A drilling machine's quill is fed quickly by levers or slowly by a hand-turned worm at 40:1, and this wheel must run free on the feed shaft for the first and pass 100 N m for the second. Measured outward from a 45 mm shoulder flush with a fixed wall, the shaft is 24.92 mm thick; the single-start right-hand worm, module 2 and 20 mm in pitch diameter, crosses 31 mm out and 50 mm from the axis, and the housing gives 88 mm of diameter up to 48 mm and a 72 mm hole up to 58. From 72 mm outward a greased steel hub, turning with the shaft, has a conical mouth, 72.1 mm wide, that loses 1 mm of radius in 7; 4 kN press it on and a 34 mm coil spring at 70 to 89 mm moves it off; 300 are needed a year.

Wheel and clutch cone are one piece, so the torque crosses no further joint. Forty teeth of module 2 fit the 50 mm centre distance. They carry 100 N m / 40 mm = 2.5 kN, which bends them with about 2,500 / (16 x 2 x 0.39) = 200 MPa. Grey iron would be near its limit, so the wheel is turned from ductile iron and its teeth are hobbed 16 mm wide.

On the 14 mm long cone, at a friction of 0.1 and a mean radius of 35 mm, 4 kN holds 4,000 x 0.1 x 0.035 / 0.141 = 99 N m, about what is asked. The slope of 1 in 7, or 0.143, is steeper than that friction, so the spring can part it.

A 25 mm bore guides the wheel and widens to 36 mm for the spring. The 42 mm inner end thrusts on the shoulder and clears the wall.

The part in CadQuery (millimetres):

```python
"""Clutch wheel. The worm wheel runs free on the pinion shaft until the hub is pressed onto its cone: 4 kN hold the 100 N m of 5 kN at the quill."""

import math
import cadquery as cq

RUN = 0.04  # comes off a shaft that turns or slides in its bore
END_PLAY = 0.2
MODULE = 2
PRESSURE_ANGLE = 20
BACKLASH = 0.14  # comes off each tooth
WORM_D = 20
WORM_WHEEL_TEETH = 40
WORM_WHEEL_FACE = 16
FINE_Z = 31
HUB_Z = (72, 115)
CONE = (36, 14, 7)
CLUTCH_SPRING = (70, 89)


def polar(radius, angle):
    return radius * math.cos(math.radians(angle)), radius * math.sin(math.radians(angle))


def half_tooth(teeth, radius, module=MODULE):
    """Half the angle that an involute tooth takes at this radius."""
    involute = lambda a: math.tan(a) - a
    pitch, pressure = module * teeth / 2, math.radians(PRESSURE_ANGLE)
    return math.degrees((math.pi * module / 2 - BACKLASH) / (2 * pitch) + involute(pressure) - involute(math.acos(min(1, pitch * math.cos(pressure) / radius))))


def gear_section(teeth, module=MODULE):
    """Involute teeth, the first one on +x."""
    pitch = module * teeth / 2
    root, tip = pitch - 1.25 * module, pitch + module
    foot = max(root + 0.2 * module, pitch * math.cos(math.radians(PRESSURE_ANGLE)))
    spot = lambda k, side, r: polar(r, 360 * k / teeth + side * half_tooth(teeth, r, module))
    section = cq.Workplane("XY").moveTo(*spot(0, -1, root))
    for k in range(teeth):
        section = (
            section.lineTo(*spot(k, -1, foot))
            .threePointArc(spot(k, -1, pitch), spot(k, -1, tip))
            .threePointArc(spot(k, 0, tip), spot(k, 1, tip))
            .threePointArc(spot(k, 1, pitch), spot(k, 1, foot))
            .lineTo(*spot(k, 1, root))
            .lineTo(*spot(k + 1, -1, root))
        )
    return section.close()


def worm_wheel(module, middle, teeth=WORM_WHEEL_TEETH, face=WORM_WHEEL_FACE, worm=WORM_D):
    """Right-hand teeth at the lead angle of a single-start worm."""
    twist = math.degrees(2 * face / (worm * teeth))
    return (
        gear_section(teeth, module)
        .twistExtrude(face, twist)
        .rotate((0, 0, 0), (0, 0, 1), -twist / 2)
        .translate((0, 0, middle - face / 2))
    )


(radius, length, run), foot = CONE, HUB_Z[0]
wheel = (
    cq.Workplane("XZ")
    .polyline([(0, END_PLAY), (21, END_PLAY), (21, FINE_Z), (radius - RUN, FINE_Z), (radius - RUN, foot), (radius - RUN - length / run, foot + length), (0, foot + length)])
    .close()
    .revolve(360, (0, 0), (0, 1))
    .union(worm_wheel(MODULE, FINE_Z))
    .faces(">Z")
    .workplane(origin=(0, 0, 0))
    .cboreHole(25, 36, foot + length - CLUTCH_SPRING[0])
)

result = wheel
```
